The camera of a field robot stands on a 20 mm square post with 1.5 mm walls, and this part holds the post upright against the side of a 25 mm square tube that runs along the machine. Heights count from that tube's middle: it offers two M4 holes at ±6 mm, and the post has three cross holes 18 mm apart, 4.5 mm in its front wall and 8.5 mm in its rear wall, the top one at 92.5 mm in the lowest setting, where its foot is at 44.5 mm; it must be raised by up to 36 mm and clamped without rattle. Camera and head weigh 0.2 kg at 260 mm in that setting, jolts reach 5 g, it works in rain and mud, and ten a year are enough.

A 25 mm square tube with 2 mm walls leaves 21 mm inside, so the post slides with 1 mm of room. It is stock 6063, so the piece is only sawn to 122 mm, drilled in a jig, tumbled, powder coated and lined with two shims.

Squeezing a hollow tube would dent it and loosen later. At each bolt, one wall therefore has an 8.5 mm hole and the opposite one 4.5 mm. A spacer passes through the large hole and stands on the far wall. Below, that wall is the one that touches the machine's tube. Above, at 92.5 mm, the spacer enters from behind and presses the post's front wall against the sleeve's, which takes up the 1 mm fore and aft.

Sideways the 1 mm would stay, and only the friction of that one M4 screw would hold the post: about 2.5 kN × 0.2 × 3 mm = 1.5 N m. Fully raised, the post stands 24 mm deep in the sleeve, and a 5 g jolt from the side turns it about the screw with 10 N × 203.5 mm = 2.0 N m. It would then slip and lean by 0.5 mm in 12 mm, which is about 8 mm at the camera. So a polyester shim is bonded inside each of the two side walls, over the top 24 mm, about 0.4 mm thick and picked after coating so that the post just slides. The shims stop the post at its foot and at the sleeve's mouth, with 2.0 N m / 24 mm = 83 N at each even without the screw's friction. If 0.05 mm of play is left on each side, that is under 1 mm at the camera.

With the post fully raised, a 5 g jolt makes 10 N × 296 mm = 3.0 N m. The lower bolts, 12 mm apart, share it as about 250 N each, or 31 MPa on a 2 mm wall.

The part in build123d (millimetres):

```python
"""Post sleeve. It stands on z = 0, 17.5 mm below the middle of the machine's tube, which lies toward +y; +x is forward. The heights in the constants count from the ground."""

from build123d import *

FRONT = (1, 0, 0)
BACK = (-1, 0, 0)
RIGHT = (0, -1, 0)
UP = (0, 0, 1)
DOWN = (0, 0, -1)
BASE = (Align.CENTER, Align.CENTER, Align.MIN)
CLEAR = {3: 3.4, 4: 4.5, 5: 5.5, 6: 6.6}
BRIDGE_Z = 345
TUBE = 25
TUBE_WALL = 2
SPACER_D = {4: 8, 5: 10, 6: 12}
SPACER_HOLE = {d: outside + 0.5 for d, outside in SPACER_D.items()}
SPINE_Z = BRIDGE_Z + TUBE / 2
SLEEVE_Z = (340, 462)
SLEEVE_BOLTS = (SPINE_Z - 6, SPINE_Z + 6)
POST_BOLT_Z = 450


def at(x, y, z, way=UP, side=None):
    """A place whose z points that way. Its x points to the side given; without one, its y points up."""
    return Location(Plane((x, y, z), x_dir=side or (FRONT if way in (UP, DOWN) else Vector(UP).cross(Vector(way))), z_dir=way))


def square_tube(side, wall):
    with BuildSketch() as section:
        Rectangle(side, side)
        Rectangle(side - 2 * wall, side - 2 * wall, mode=Mode.SUBTRACT)
    return section.sketch


with BuildPart() as sleeve:
    extrude(square_tube(TUBE, TUBE_WALL), SLEEVE_Z[1] - SLEEVE_Z[0])  # after coating, a shim is bonded inside each side wall, over the top 24 mm
    with Locations(*[at(0, 0, z - SLEEVE_Z[0], RIGHT) for z in SLEEVE_BOLTS], at(0, 0, POST_BOLT_Z - SLEEVE_Z[0], BACK)):
        Hole(CLEAR[4] / 2)
        Cylinder(SPACER_HOLE[4] / 2, TUBE, align=BASE, mode=Mode.SUBTRACT)

result = sleeve.part
```
